The two jaws of a tree grapple swing on one fixed 60 mm pin. This boss holds one end of the pin in a frame plate; there are 80 a year.

Datum: the plate's inner face, distances outward. The plate is 15 mm thick with a 76.4 mm hole. On the inner side a jaw's bronze thrust flange, 84 mm across, turns 2.5 mm from the plate; the jaws should have about 0.5 mm of end play there. The pin ends at 49 mm. It has a 13.5 mm cross hole at 34 mm for an M12 × 100 bolt with a lock nut 14.4 mm high, which must keep the pin from turning and sliding.

The pin may press sideways with 120 kN. Welding will pull the plate slightly out of true, and the pin must still go through both bosses.

The boss is turned from S355, which welds well to the plate. A 76 mm spigot fits the plate's hole, and an 86 mm shoulder rests on the outside. The weld runs round that shoulder only, so no bead comes near the thrust flange.

The spigot stands 2 mm proud of the plate's inner face, which leaves the 0.5 mm of end play. Bore and thrust face are finished after welding, in line with the other boss, so the plate's distortion doesn't reach the jaws.

The bore holds the pin over 49 mm, and 120 kN / (60 × 49 mm) is 41 MPa. The cross bolt gets a 12.5 mm hole, narrower than the pin's, so the boss locates it. Two 25 mm spot faces, 81 mm apart, seat head and nut square on the round boss. The 100 mm bolt then passes right through its nut.

The model, in FreeCAD:

```python
"""Pivot boss."""

import FreeCAD as App
import Part
from FreeCAD import Vector

PLATE = 15  # thickness of the frame plate, quenched to 450 HB
MAIN_Y = 118  # inner faces
MAIN_PIN = 60
PIVOT_BOSS_D, PIVOT_BOSS_L, PIVOT_SPIGOT = 86, 34, 76
PIVOT_PROUD = 2  # of the thrust faces inside the main plates
PIVOT_BOLT_Y = 152
PIVOT_FLATS = 81
PIVOT_BOLT_HOLE = 12.5
BOLT_SEAT_D = 25


def section(profile):
    """Half the section of a round piece, through (radius, z)."""
    points = [Vector(r, 0, z) for r, z in profile]
    return Part.Face(Part.makePolygon(points + points[:1]))


def pivot_boss_profile():
    r, face, end = MAIN_PIN / 2, -PIVOT_PROUD, PLATE + PIVOT_BOSS_L
    return [(r + 1, face), (PIVOT_SPIGOT / 2 - 1, face), (PIVOT_SPIGOT / 2, face + 1), (PIVOT_SPIGOT / 2, PLATE), (PIVOT_BOSS_D / 2, PLATE),
            (PIVOT_BOSS_D / 2, end - 1), (PIVOT_BOSS_D / 2 - 1, end), (r + 1, end), (r, end - 1), (r, face + 1)]


profile = pivot_boss_profile()
z = PIVOT_BOLT_Y - MAIN_Y
flats = PIVOT_FLATS
hole = PIVOT_BOLT_HOLE

boss = section(profile).revolve(Vector(0, 0, 0), Vector(0, 0, 1), 360)
for s in (-1, 1):
    seat = Vector(s * flats / 2, 0, z)
    boss = boss.cut(Part.makeCylinder(BOLT_SEAT_D / 2, 10, seat, Vector(s, 0, 0)))
    boss = boss.cut(Part.makeCylinder(hole / 2, flats / 2, seat, Vector(-s, 0, 0)))

result = boss
Part.show(result)
```
